We need a front cover for the drive of a chamber's gate valve, 30 a year. A guide block stands between two air cylinders, their front faces in one plane. The cylinders' upright corners are rounded, which leaves a groove on each side of the block where dirt and loose wires could lodge. Close both grooves; up to 2 mm of their width may stay open.

Measured sideways from the block's middle line, the block ends at 37.5. The groove runs from there to 45, and the cylinder's flat face from 45 to 83.

Plates above and below the block are 125 apart and stand 2 proud of it. The cover shouldn't stand out beyond them. The block has two M4 threads on its middle line, 50 above and 50 below mid-height.

Nothing loads the cover but a hand during service. It sits in room air.

The recess is only 2 deep, so the cover is a flat plate of 2 mm 5052 sheet, cut by laser and anodised. It lies flush with the plates above and below. At 123 high it has 1 mm free at each end.

It is 108 wide, which takes its edges 9 mm onto the cylinders' flat faces, so it lies on the block and on both cylinders.

Two windows, 30 x 110, are cut where there is solid block behind and nothing to cover. They run from 9 to 39 off the middle line. That leaves 1.5 mm of each groove open, within the 2 allowed, and a band 15 wide over the rest.

The strip between the windows is 18 wide and carries the two screws, in holes of 4.5. Corners are rounded to 3.

The part in CadQuery (millimetres):

```python
"""Valve cover."""

import cadquery as cq


def spaced(count, pitch):
    return [(k - (count - 1) / 2) * pitch for k in range(count)]


CLEARANCE = {3: 3.4, 4: 4.5, 5: 5.5, 6: 6.6, 8: 9}
CYLINDER_L = 125
VALVE_COVER_W, VALVE_COVER_T, VALVE_COVER_SCREWS, VALVE_WINDOW, VALVE_WINDOW_PITCH = 108, 2, spaced(2, 100), (30, 110), 48

windows = (
    cq.Workplane("XY")
    .rarray(VALVE_WINDOW_PITCH, 1, 2, 1)
    .rect(*VALVE_WINDOW)
    .extrude(VALVE_COVER_T)
    .edges("|Z")
    .fillet(3)
)

cover = (
    cq.Workplane("XY")
    .rect(VALVE_COVER_W, CYLINDER_L - 2)
    .extrude(VALVE_COVER_T)
    .edges("|Z")
    .fillet(3)
    .cut(windows)
    .faces(">Z")
    .workplane(origin=(0, 0, 0))
    .pushPoints([(0, y) for y in VALVE_COVER_SCREWS])
    .hole(CLEARANCE[4])
)

result = cover
```
